A rubber track is driven by a sprocket whose teeth push a row of lugs in the middle of the track. This part closes the sprocket's outer side: it keeps the lugs between the teeth and carries the track's band beside them.

Measured from the sprocket's axis and the outer face of its teeth:
- A 64 mm hub stands 15 mm proud of that face.
- Six M8 threads, 15 mm deep, lie at radius 50, the first at 0 degrees.
- Six 17 mm holes through the sprocket lie at radius 49, the first at 30 degrees. They must stay open.
- The band's inner face runs at radius 86.
- Track pull is 1.85 kN rated and 4.35 kN at peak, shared with a rim on the inner side that is 8 mm thick, with both edges chamfered 1 mm.
- Mud, grit and water. The part must come off for repair.
- 200 a year.

The part is a flat disc with holes, so it is laser-cut from 8 mm S235 and powder coated. No forming is needed. Left square, the rim's two edges would cut into the rubber that runs on them, so both are chamfered 1 mm on a lathe, like the inner rim's, before the disc is coated.

Its diameter is 172 mm, which puts its rim at the band's radius of 86. Two rims of 8 mm, so chamfered, bear on 6 mm each, and the peak pull presses the rubber with 4,350 / (86 × 12) = 4.2 MPa. Plate of half the thickness on both sides would bear on 2 mm each and treble that.

The 64.4 mm bore leaves 0.2 mm a side on the hub. The six 9 mm screw holes leave 0.5 mm, so the hub centres the disc and takes radial load before the screws do. Through 8 mm of plate, an M8 x 20 screw reaches 12 mm into the 15 mm threads.

Six 17 mm holes continue those in the sprocket, so they stay open from side to side. The disc leaves 7 mm of the hub standing proud.

The part in FreeCAD (millimetres):

```python
"""Sprocket flange."""

import FreeCAD as App
import Part
from FreeCAD import Vector
from math import cos, radians, sin

CLEAR = {3: 3.4, 4: 4.5, 5: 5.5, 6: 6.6, 8: 9, 10: 11, 12: 13.5, 16: 16.5}
SPROCKET_R = 86
DISC_T = 8
RIM_CHAMFER = 1  # on both edges, where the track's rubber runs
SPROCKET_HOLES = (49, 17)
FLANGE_SCREW_R = 50


def polar(r, angle):
    return r * cos(radians(angle)), r * sin(radians(angle))


def ring_of(r, count, first=0):
    return [polar(r, first + 360 * k / count) for k in range(count)]


def bores(top, points, d, depth):
    """Holes that go down from a plane."""
    return [Part.makeCylinder(d / 2, depth, Vector(x, y, top - depth)) for x, y in points]


SPROCKET_HUB = 64
FLANGE_SCREWS = ring_of(FLANGE_SCREW_R, 6)
SPROCKET_WINDOWS = ring_of(SPROCKET_HOLES[0], 6, 30)

flange = Part.makeCylinder(SPROCKET_R, DISC_T)
flange = flange.makeChamfer(RIM_CHAMFER, [e for e in flange.Edges if isinstance(e.Curve, Part.Circle)])
holes = bores(DISC_T, [(0, 0)], SPROCKET_HUB + 0.4, DISC_T)
holes += bores(DISC_T, FLANGE_SCREWS, CLEAR[8], DISC_T)
holes += bores(DISC_T, SPROCKET_WINDOWS, SPROCKET_HOLES[1], DISC_T)

result = flange.cut(holes)
Part.show(result)
```
